Cells in a microplate reader are kept at up to 40 °C. A plate over the chamber's floor spreads the heat of a foil heater. Positions are in mm from the instrument's centre, with z from the floor.
- While being read, the microplate sweeps x -112 to 66, y -172 to 84. Heat as much of this as the neighbours allow.
- The foil, 36 W and 0.5 thick, is stuck underneath and reaches 60 °C. The plate's underside is at z 8, above 6 mm of foam, on 8 mm nylon spacers; M3 screws go through these into the floor.
- Keep clear, from these x values to the right: a guide (x -11, y -144 to -116), the lower optics and a moving flag (x -99, y -68 to -20), a belt drive (x -57, y 8 to 42).
- A fibre's end passes over the plate at z 10, left of the optics; a moving stage at z 13.
- A post stands in front, at y -191.
- Stray light must be absorbed.
- 1,200 a year, from 18 °C rooms.

The heat should reach the whole swept area evenly, so the plate is aluminium, which conducts well. It is a flat laser-cut blank, black anodised against stray light.

The outline, 204 x 280 mm, goes 8 to 16 mm beyond the sweep. Three notches from the right, 34, 54 and 42 mm wide, clear the guide, optics and belt by 3 mm or more. They leave a strip at least 22 mm wide on the left, which keeps the plate in one piece for a single foil.

Between the underside and the fibre's end there are only 2 mm; a thickness of 1.5 mm leaves 0.5 mm.

Six 3.4 mm holes take M3 screws. Each of the four tongues that the notches leave has one near its free end, so none can lift into the stage; the other two hold the left side. From 18 to 60 °C the 308 mm between the two screws farthest apart, on a diagonal, grow by 308 x 42 x 0.000023 = 0.30 mm, and the holes' play allows 0.4 mm.

CAD program (CadQuery, mm):

```python
"""Heater plate. Here z = 0 is its underside, which lies 8 above the chamber's floor."""

import cadquery as cq

CLEAR = {3: 3.4, 4: 4.5, 6: 6.6}
HEATED_X = (-124, 80)
HEATED_Y = (-188, 92)
HEATER_R = 3
HEATER_T = 1.5
FLOOR_NOTCHES = [(-16, -147, -113), (-102, -71, -17), (-62, 4, 46)]  # for the front guide, the lower optics and the belt
FLOOR_SCREWS = [(-113, -177), (69, -168), (69, -92), (69, -6.5), (69, 69), (-113, 81)]


def corners(x, y, notches=()):
    """A rectangle's corners, with notches (x of the root, y from, y to) in its right side."""
    side = [p for root, low, high in notches for p in ((x[1], low), (root, low), (root, high), (x[1], high))]
    return [(x[0], y[0]), (x[1], y[0]), *side, (x[1], y[1]), (x[0], y[1])]


def sized(d, points):
    return [(*point, d) for point in points]


FLOOR_OUTLINE = corners(HEATED_X, HEATED_Y, FLOOR_NOTCHES)


def layer(t, outline, holes):
    """One sheet of the incubator, with holes (x, y, diameter)."""
    sheet = cq.Workplane("XY").polyline(outline).close().extrude(t).edges("|Z").fillet(HEATER_R)
    for x, y, d in holes:
        sheet = sheet.faces(">Z").workplane(origin=(0, 0, 0)).pushPoints([(x, y)]).hole(d)
    return sheet


def make_heater_plate():
    return layer(HEATER_T, FLOOR_OUTLINE, sized(CLEAR[3], FLOOR_SCREWS))


result = make_heater_plate()
```
